- Carries the left end of a floor brush ahead of a crawler's track and lets it follow the floor.
- Datum: the pivot's axis and the inner face of the chassis cheek; "out" is away from the crawler's middle.
- Pivot bush: 22 mm outside, inboard of the cheek. Brush bush: also 22 mm, 150 mm forward, about 40 mm out. The brush shaft is 16 mm and must come out forward once its bush is drawn.
- The track turns about the same axis, 87 mm in radius, from 13 to 63 mm out.
- The brush turns on its shaft, 50 mm in radius, and reaches 33 mm out.
- At rest the arm slopes 14° down. A fixed 10 mm pin, 50 mm ahead of the pivot, limits its swing from there to 15° down and 20° up.
- A level cross shield joins both arms, its underside 16 mm above the pivot; where it crosses the arm it lies 104 to 132 mm ahead.
- Hitting a wall: 200 N straight back at the brush.
- Fresh water; 40 a year.

The pivot lies inside the track and the brush bearing in front of it, so the arm must step outward by 46 mm. I fold it from one laser-cut sheet of stainless 316, 4 mm thick. The step lies 92 to 96 mm ahead of the pivot, about 5 mm clear of the track and 4 mm clear of the brush.

The wall load bends the step: 200 N x 46 mm = 9.2 N m. At 40 mm width the section modulus is 107 mm³, so it sees 86 MPa.

An arc slot, 10.5 mm wide at 50 mm radius, runs on the pin and stops the arm at both ends. It leaves only some 16 mm of width beside it, so the welded shield has to take the bending before it gets there. A horn on the upper edge meets the shield's underside. Its neck is only 11 mm deep: at 4 mm thick that is 29 mm³, on which 9.2 N m would put 314 MPa, and 316 yields at about 205 MPa. So a second 4 mm plate is welded all round to the inboard face, over the horn and the top of the flat behind it, back to 60 mm ahead of the pivot; 8 mm thick, the neck has 117 mm³ and sees 78 MPa. The plate's lower edge stays 20 mm above the arm's centre line, because the right arm mirrors this one and carries the brush belt's guard on the flat below. Even if all of the 9.2 N m entered over the 20 mm of that edge, it would twist the single sheet there at 99 MPa in shear, where 316 yields at about 118 MPa. The plate's top edge is welded to the shield as well: horn and shield meet over only 10 mm, and there the 9.2 N m twists the horn. At 4 mm thick that would be 223 MPa in shear; at 8 mm it is 65 MPa.

Both bush holes are reamed to 22 mm. The front one opens into a 16.5 mm fork, so the shaft slides out once its bush is gone.

The model, in CadQuery:

```python
"""Left brush arm, drawn along its own slope: x runs back from the pivot's axis, y up, and z outward from the folded sheet's inboard face, which lies 7 mm inboard of the cheek's inner face."""

import math
import cadquery as cq

AXLE_Z = 86
IDLER_X = -210
ARM_LONG = 150
BRUSH_D = 100
BRUSH_SHAFT_D = 16
ARM_SWING = (-15, 20)
ARM_SLOPE = math.degrees(math.asin((AXLE_Z - BRUSH_D / 2) / ARM_LONG))
ARM_T, ARM_BEND_R, ARM_IN, ARM_OUT, ARM_CRANK, ARM_WIDE = 4, 5, 210, 256, 96, 40
BUSH_SEAT = 22
STOP_R = 50
STOP_D = 10
BAR_X = -327
SHIELD_Z = 102


def polar(r, degrees):
    return r * math.cos(math.radians(degrees)), r * math.sin(math.radians(degrees))


def outline(*corners):
    """A sketch through corners (u, v); a third number rounds the corner with that radius."""
    points = [corner[:2] for corner in corners]
    sketch = cq.Sketch().polygon([*points, points[0]])
    for u, v, *radius in corners:
        if radius:
            sketch.reset().vertices(cq.selectors.NearestToPointSelector((u, v, 0))).fillet(radius[0])
    return sketch.reset()


def on_arm(x, z, *radius):
    """A point of the side view, seen from the arm's pivot along the arm."""
    x, z = x - IDLER_X, z - AXLE_Z
    c, s = polar(1, ARM_SLOPE)
    return (x * c + z * s, z * c - x * s, *radius)


def make_left_brush_arm():
    """Cranked round the front of the track; its horn carries the shield."""
    h, step, nose = ARM_WIDE / 2, ARM_OUT - ARM_IN, -ARM_LONG - ARM_WIDE / 2
    section = outline(
        (nose, step),
        (-ARM_CRANK, step, ARM_BEND_R),
        (-ARM_CRANK, 0, ARM_BEND_R + ARM_T),
        (0, 0),
        (0, ARM_T),
        (-ARM_CRANK + ARM_T, ARM_T, ARM_BEND_R),
        (-ARM_CRANK + ARM_T, step + ARM_T, ARM_BEND_R + ARM_T),
        (nose, step + ARM_T),
    )
    sheet = cq.Workplane("XZ").placeSketch(section).extrude(h, both=True)
    sheet = sheet.edges("|Z and <X").fillet(h - 0.5)

    horn = (on_arm(-262, SHIELD_Z, 20), on_arm(BAR_X + 3, SHIELD_Z), on_arm(BAR_X + 3, SHIELD_Z - 8, 2), on_arm(BAR_X + 12, SHIELD_Z - 13, 3))
    side = outline((-80, -h), (-68, -28, 8), (-36, -28, 20), (h, -h, 18), (h, h, 18), *horn, (-80, h + 5, 2))
    plate = cq.Workplane("XY").placeSketch(side).extrude(ARM_T)

    back = on_arm(-276, SHIELD_Z)
    neck = outline(back, *horn[1:], (-80, h + 5, 2), (-80, h), (back[0], h))
    # a second plate, welded on inboard: one sheet is too thin for the horn's neck
    doubler = cq.Workplane("XY", origin=(0, 0, -ARM_T)).placeSketch(neck).extrude(ARM_T)

    low, high = ARM_SWING
    inner, outer = STOP_R - (STOP_D + 0.5) / 2, STOP_R + (STOP_D + 0.5) / 2
    stop_slot = (
        cq.Workplane("XY")
        .moveTo(*polar(-outer, low))
        .threePointArc((-outer, 0), polar(-outer, high))
        .tangentArcPoint(polar(-inner, high), relative=False)
        .threePointArc((-inner, 0), polar(-inner, low))
        .tangentArcPoint(polar(-outer, low), relative=False)  # it follows the floor
        .close()
        .extrude(ARM_T)
    )
    bush_seats = cq.Workplane("XY").pushPoints([(0, 0), (-ARM_LONG, 0)]).circle(BUSH_SEAT / 2).extrude(step + ARM_T)
    # with its bushes drawn off, the brush comes out whole
    shaft_slot = cq.Workplane("XY", origin=(nose, 0, step)).box(ARM_WIDE, BRUSH_SHAFT_D + 0.5, 3 * ARM_T)

    return sheet.union(plate).union(doubler).cut(stop_slot).cut(bush_seats).cut(shaft_slot)


result = make_left_brush_arm()
```
